A track roller's fixed shaft, 32 mm across, sticks out through the end face of its bracket. Something must keep the bracket from creeping off and the shaft from turning. The shaft has a cross slot, 5.6 mm wide, with a flat floor 7 mm above the axis; the slot's outer wall stands 5 mm off the bracket's face. Two tapped M8 holes in that face lie 15 mm above the axis, 32 mm to either side. A frame rail may pass overhead, 24 mm above the axis. The loads are light: the push of a face seal and the drag of bearings and seals. It sits in mud and spray, and 4,000 are needed yearly.

A flat plate does both jobs: its face catches the slot's outer wall, and its straight lower edge stands over the slot's floor. I laser-cut it from 5 mm S355, which fills the space between bracket face and wall and still drops into the 5.6 mm slot.

It is 84 x 15 mm, centred on the bolts' height. The lower edge then lies 0.5 mm above the floor, so the shaft can turn only about 2° before it touches. The upper edge is at 22.5 mm, 1.5 mm under the rail.

The two holes are 8.5 mm, which gives the M8 bolts some clearance, and the corners have a 2 mm radius. The blank is tumbled to take off the burr and phosphated, then painted once it is bolted on, so no paint lies in the joint.

CAD program (CadQuery, mm):

```python
"""Keeper plate, drawn lying flat.

The origin is midway between the holes, 15 mm above the shaft's axis. +Y is up on the roller, and Z = 0 lies on the bracket's face.
"""

import cadquery as cq

KEEPER_H = 15
KEEPER_T = 5
KEEPER_ROUND = 2
KEEPER_L, KEEPER_Y, KEEPER_HOLE = 84, 32, 8.5  # the plate's length, its holes' distance from the middle and their diameter

plate = (
    cq.Workplane("XY")
    .box(KEEPER_L, KEEPER_H, KEEPER_T, centered=(True, True, False))
    .edges("|Z")
    .fillet(KEEPER_ROUND)
    .faces(">Z")
    .workplane(origin=(0, 0, KEEPER_T))
    .pushPoints([(-KEEPER_Y, 0), (KEEPER_Y, 0)])
    .hole(KEEPER_HOLE)
)

result = plate
```
